- Turns a servo's rotation into the stroke that opens a robot's claw.
- Datum: claw axis and the front face of the claw's back disc.
- Rear support: a flanged ball bearing in that disc, 8 mm bore, inner ring 11 mm outside, from -4.5 to 1.5 mm.
- Drive: a servo disc at 20.5 mm, facing back. On it four screw heads, 5.5 mm across and 3 mm high, stand on a 14 mm circle. The servo must take no thrust.
- A 6 mm thick plate that cannot turn is the nut. Its back face travels from 3.5 mm (claw shut) to 15.5 mm (open). The travel must stop at the shut end.
- The whole stroke must take half a turn.
- Three 4 mm rods stand at 20 mm radius.
- Springs push the plate back with up to 117 N. The servo gives 0.98 N·m rated and 2.9 N·m stalled.
- Greased, some dust. Nine a year.

Twelve millimetres in half a turn means a lead of 24 mm. I divide it among three square threads, so that a thin nut is held all round.

The driving heads set the diameter. Four 6 mm pockets on a 14 mm circle need 20 mm, so the root is 22 mm and the outside 28 mm. With friction of 0.2, 0.98 N·m pushes with about 146 N, enough for the springs. Fully open, only 4.5 mm of nut is engaged, about 120 mm² of flank; a stall's 431 N then gives 3.6 MPa.

Coarse threads, blind pockets and a journal in one piece suit powder-printed nylon, printed upright and tumbled until the flanks are smooth. The pockets leave 0.5 mm at the ends of the heads, so thrust goes through a 10.4 mm shoulder into the bearing's inner ring. A 33 mm collar stops the plate when shut. Each thread is cut back to start 1.2 mm thick, because a feather edge would chip.

The model, in FreeCAD:

```python
"""Lead screw."""

import FreeCAD as App
import Part
from FreeCAD import Vector

DISC_PCD = 14
LEAD_IN, PLAY = 0.4, 0.2
CAP_HEAD = (5.5, 3)  # ISO 4762 M3: on an end servo's disc these heads are the driving dogs
PLATE_T = 2
THRUST_BEARING, THRUST_FLANGE = (8, 19, 6), (22, 1.5)  # F698
SCREW_D = 28
SCREW_ROOT = 22
SCREW_LEAD = 24
SCREW_STARTS = 3
SCREW_PLAY = 0.3
SCREW_COLLAR, SCREW_SHOULDER, SCREW_END, GROOVE_Z, DOG_POCKET, DOG_LEAD_IN = (33, 1.5), 10.4, 22, 2, 6, 0.5
BLUNT_START, BLUNT_ARC = 1.2, 30  # each thread is cut back until it begins that thick, and has no feather edge
MOVER_Z = 16
SHUT = -10.5
SCREW_PITCH = SCREW_LEAD / SCREW_STARTS
GROOVE_W = SCREW_PITCH / 2 + SCREW_PLAY
ORIGIN, Z_AXIS = Vector(0, 0, 0), Vector(0, 0, 1)


def turned(point, angle):
    """A point of the plane, turned about the origin."""
    return App.Rotation(Z_AXIS, angle).multVec(Vector(*point))


DISC_HOLES = [turned((DISC_PCD / 2, 0, 0), a) for a in (0, 180, 90, 270)]


def groove_profile(inner, outer, z):
    """The outline of a groove between two radii, centred on height z in the XZ plane."""
    low, high = z - GROOVE_W / 2, z + GROOVE_W / 2
    return Part.makePolygon([
        Vector(inner, 0, low),
        Vector(outer, 0, low),
        Vector(outer, 0, high),
        Vector(inner, 0, high),
        Vector(inner, 0, low),
    ])


def screw_groove(inner, outer, z):
    """One turn of a groove between two radii, which starts on +x at height z."""
    helix = Part.makeHelix(SCREW_LEAD, SCREW_LEAD, (inner + outer) / 2)
    helix.translate(Vector(0, 0, z))
    return Part.Wire(helix).makePipeShell([groove_profile(inner, outer, z)], True, True)


THRUST_Z = PLATE_T + THRUST_FLANGE[1] - THRUST_BEARING[2]


def make_lead_screw():
    """Stands in the thrust bearing, and takes only torque from the servo, by four screw heads in its pockets. Its collar stops the shutting claw. z = 0 is the back face of the claw's 2 mm back disc, so the brief's datum lies at z = 2"""
    collar_top, blunt_at = MOVER_Z + SHUT, 360 * (SCREW_END - BLUNT_START - GROOVE_Z - GROOVE_W / 2) / SCREW_LEAD
    part = Part.makeCylinder(SCREW_D / 2, SCREW_END - collar_top, Vector(0, 0, collar_top))

    groove = screw_groove(SCREW_ROOT / 2, SCREW_D / 2 + 1, GROOVE_Z)
    blunt_inner = (SCREW_ROOT + PLAY) / 2
    blunt_face = Part.Face(groove_profile(blunt_inner, blunt_inner + SCREW_D - SCREW_ROOT, SCREW_END))
    blunt = blunt_face.revolve(ORIGIN, Z_AXIS, BLUNT_ARC)
    for start in range(SCREW_STARTS):
        angle = 360 * start / SCREW_STARTS
        part = part.cut(groove.rotated(ORIGIN, Z_AXIS, angle))
        part = part.cut(blunt.rotated(ORIGIN, Z_AXIS, blunt_at + angle))

    collar = Part.makeCylinder(SCREW_COLLAR[0] / 2, SCREW_COLLAR[1], Vector(0, 0, collar_top - SCREW_COLLAR[1]))
    shoulder_z = THRUST_Z + THRUST_BEARING[2]
    shoulder = Part.makeCylinder(SCREW_SHOULDER / 2, collar_top - shoulder_z, Vector(0, 0, shoulder_z))
    shaft = Part.makeCylinder((THRUST_BEARING[0] - PLAY) / 2, collar_top - THRUST_Z, Vector(0, 0, THRUST_Z))
    shaft = shaft.makeChamfer(LEAD_IN, [min(shaft.Edges, key=lambda e: e.CenterOfMass.z)])
    part = part.fuse([collar, shoulder, shaft]).removeSplitter()

    sink_r = DOG_POCKET / 2 + DOG_LEAD_IN
    for hole in DISC_HOLES:
        top = hole + Vector(0, 0, SCREW_END)
        pocket = Part.makeCylinder(DOG_POCKET / 2, CAP_HEAD[1], top, -Z_AXIS)
        # the 90 degree countersink runs to its point, just below the pocket's floor
        sink = Part.makeCone(sink_r, 0, sink_r, top, -Z_AXIS)
        part = part.cut(pocket.fuse(sink))
    return part


result = make_lead_screw()
Part.show(result)
```
